- One of two poles at the rear of a warehouse vehicle. The vehicle backs onto a dock, whose sprung contacts press against them.
- It charges a 48 V, 30 Ah battery, several times a day.
- It stands on an insulating block 25 mm deep and 15 high. The poles' middles are 84 mm apart, and at least 30 mm must stay free between them.
- Above the block, 21 mm is free up to the edge of the shell's opening.
- A cable lug for an M5 screw goes on from above. The fixing must stay out of reach of the dock.
- The rear face wears and should be renewable.
- Dusty indoor air; 400 a year.

A plain block does everything here: it conducts, wears slowly and takes threads. I saw it from 25 x 18 mm brass flat bar, 44 mm long. That leaves 40 mm between the poles and 3 mm under the shell's edge. The dock meets a face of 44 x 18 mm, wide enough for a vehicle that arrives a little to one side.

Three M5 threads go right through, 13 mm apart along the middle line. The outer two take screws from below, through the insulating block; the middle one takes the cable lug on top.

The holes are symmetrical, so a worn contact is turned round and offers its fresh rear face.

C360 brass saws and taps cleanly. Even at 30 A, a one-hour charge, the current has hundreds of square millimetres to flow through. Nickel plating keeps the face from tarnishing.

The part in FreeCAD (millimetres):

```python
"""Charge contact."""

import FreeCAD as App
import Part
from FreeCAD import Vector

Z = Vector(0, 0, 1)
CONTACT = (44, 25, 18)
CONTACT_SCREW_X = 13


def drill(shape, points, along, d, depth):
    return shape.cut([Part.makeCylinder(d / 2, depth, Vector(*p), along) for p in points])


def make_charge_contact():
    length, width, height = CONTACT
    part = Part.makeBox(length, width, height, Vector(-length / 2, -width / 2, 0))
    return drill(part, [(k * CONTACT_SCREW_X, 0, CONTACT[2]) for k in (-1, 0, 1)], -Z, 5, CONTACT[2])


result = make_charge_contact()
Part.show(result)
```
